Two pistons move this rack, and it turns a valve's pinion by 90°. Places count from the housing's middle.

The pinion has 24 teeth, module 1.25, 20°, 14 wide; its axis crosses at 1.5, and 17 above the rack's axis. Two guides with 16 mm bores stand from 33 to 49.5 on each side. Their O-rings start at 40.9 and must never meet a tooth. At each end a piston screws in with an M8 stud 12 long, over a 0.5 shim. The left piston stops on a floor at 50 in one end position, the right one likewise in the other, after 23.6 of travel.

Thrust reaches 1,390 N either way. Air arriving through the left piston's stud must get to the right one's without entering the pinion's room. Greased, 5 to 60 °C; 300 a year.

The two stops fix the length: 2 × (50 − 0.5) + 23.6 = 122.6. The rod is turned from 42CrMo4 to 16.2. Its teeth are then milled, and it is hardened, since both teeth and seals rub on it, and ground to 15.9, so it slides in the 16 mm guides.

Eleven tooth gaps are cut in a flat 52 long, set 1.5 off the middle to match the pinion. At the end of travel the flat reaches 39.3, which is 1.6 short of the O-rings, so they only ever run on the round.

Each end is tapped M8, 14 deep. A 2 mm hole joins the two threads and carries the air. It runs 2.2 below the axis, which leaves 1.6 of steel under the tooth roots.

CAD program (CadQuery, mm):

```python
"""Rack."""

from math import pi, radians, tan
import cadquery as cq

LEAD, LEAD_L = 0.4, 1  # lead-in for the guides' O-rings, a side and along
BUSH_PLAY = 0.1  # running fit in the guides, on the diameter
PITCH = {2: 0.4, 2.5: 0.45, 3: 0.5, 4: 0.7, 5: 0.8, 6: 1, 8: 1.25}
AXIS_Z = 41
OFFSET = 1.5  # pinion's axis beside the housing's middle, along the rack
MODULE = 1.25
TEETH = 24
PRESSURE = 20
PITCH_R = MODULE * TEETH / 2
SWING = 90
STROKE = PITCH_R * radians(SWING)
CYLINDER_Z = 24
RISE = AXIS_Z - CYLINDER_Z
FLOOR = 50
SHIM_T = 0.5
RACK_D, RACK_L, RACK_GAPS, RACK_FLAT, RACK_TAP = 16, 2 * (FLOOR - SHIM_T) + STROKE, 11, 52, 14
PITCH_LINE = RISE - PITCH_R
AIR_WAY_D = 2
AIR_WAY_Z = -2.2
STUD_D = 8


def drilled(d, depth):
    """Depth of the core hole under a thread."""
    return depth + 1.6 * PITCH[d]


def tapped_hole(workplane, d, depth):
    return workplane.cboreHole(d - PITCH[d], d, depth, drilled(d, depth))


r, end, slope = (RACK_D - BUSH_PLAY) / 2, RACK_L / 2, tan(radians(PRESSURE))
tip, root = PITCH_LINE + MODULE, PITCH_LINE - 1.25 * MODULE
wide, narrow = MODULE * (pi / 4 + slope), MODULE * (pi / 4 - 1.25 * slope)

rack = (
    cq.Workplane("XY")
    .polyline([(-end, 0), (end, 0), (end, r - LEAD), (end - LEAD_L, r), (LEAD_L - end, r), (-end, r - LEAD)])
    .close()
    .revolve(360, (0, 0, 0), (1, 0, 0))
)
flat = cq.Workplane("XY", origin=(OFFSET, 0, tip)).box(RACK_FLAT, RACK_D, RACK_D, centered=(True, True, False))
gaps = (
    cq.Sketch()
    .rarray(pi * MODULE, 1, RACK_GAPS, 1)
    .polygon([(-narrow, root), (narrow, root), (wide, tip), (-wide, tip), (-narrow, root)])
)
teeth = cq.Workplane("XZ", origin=(OFFSET, 0, 0)).placeSketch(gaps).extrude(RACK_D / 2, both=True)
rack = rack.cut(flat).cut(teeth)

for side in (">X", "<X"):
    rack = tapped_hole(rack.faces(side).workplane(origin=(0, 0, 0)), STUD_D, RACK_TAP)

air_way = cq.Workplane("YZ", origin=(0, 0, AIR_WAY_Z)).circle(AIR_WAY_D / 2).extrude(end, both=True)
result = rack.cut(air_way)
```
